Six ropes in each forearm of a robot leave their winches and turn a quarter circle toward the wrist. Each needs a small wheel there.

- Rope: 0.8 mm braided polyethylene, pulled with 190 N at most, moving at up to 18 mm/s in both directions.
- The wheels turn on a fixed, hardened 3 mm pin.
- They stand in windows 8.8 mm high, centred on the pin. One window is 10.8 mm wide and holds four wheels side by side; the other is 8.7 mm wide and holds two, with a 3 mm spacer between them.
- Neighbouring wheels can turn in opposite directions and must not rub at their rims.
- A rope that goes slack must not slip off between wheel and window.
- No oil, which would creep along the rope.
- One design for all places; 240 a year.

A ball bearing doesn't fit in a quarter of 10.8 mm with a groove round it, so each wheel is its own plain bearing. Phosphor bronze suits a hardened pin, but it doesn't lubricate itself: bare and without oil, it would wear and drag. The bore as drawn has no lubricant, so before use it must get a bonded dry film of molybdenum disulphide, about 0.01 mm thick, which doesn't creep and leaves 0.03 mm of play on the pin. A quarter turn loads it with 190 x 1.41 = 269 N; on a bore of 3.05 x 2.6 mm that is 34 MPa, acceptable at this creeping speed.

The wheel is 2.2 mm wide. A hub 4.8 mm across adds 0.4 mm on one side and keeps the next wheel's rim away. Four then take 10.4 mm of the 10.8.

The rope's groove is round, 1.7 mm wide at the rim, with its floor at 6.6 mm diameter: eight rope diameters, gentle for a braid. The rim is 7.8 mm across. It leaves 0.5 mm to the window, less than the rope's thickness, so a slack rope stays in.

All of it is turned, grooved and parted from bar in one setting.

The part in CadQuery (millimetres):

```python
"""Rope idler. With a round groove, and a hub that spaces it from its neighbour."""

import cadquery as cq

ROPE_IDLER, IDLER_HUB = (6.6, 1.8, 7.8, 2.2), (4.8, 0.4)  # diameters of the groove's floor and of the circle that cuts it; diameter and width of the wheel, and of its hub
RUNNING = 3.05

IDLER_WIDTH = ROPE_IDLER[3] + IDLER_HUB[1]

(floor, groove, outside, width), hub, bore = ROPE_IDLER, IDLER_HUB[0] / 2, RUNNING / 2
wheel = (
    cq.Workplane("XZ")
    .polyline([(bore, 0), (outside / 2, 0), (outside / 2, width), (hub, width), (hub, IDLER_WIDTH), (bore, IDLER_WIDTH)])
    .close()
    .revolve(360, (0, 0, 0), (0, 1, 0))
)
rope = (
    cq.Workplane("XZ")
    .moveTo((floor + groove) / 2, width / 2)
    .circle(groove / 2)
    .revolve(360, (0, 0, 0), (0, 1, 0))
)

result = wheel.cut(rope)
```
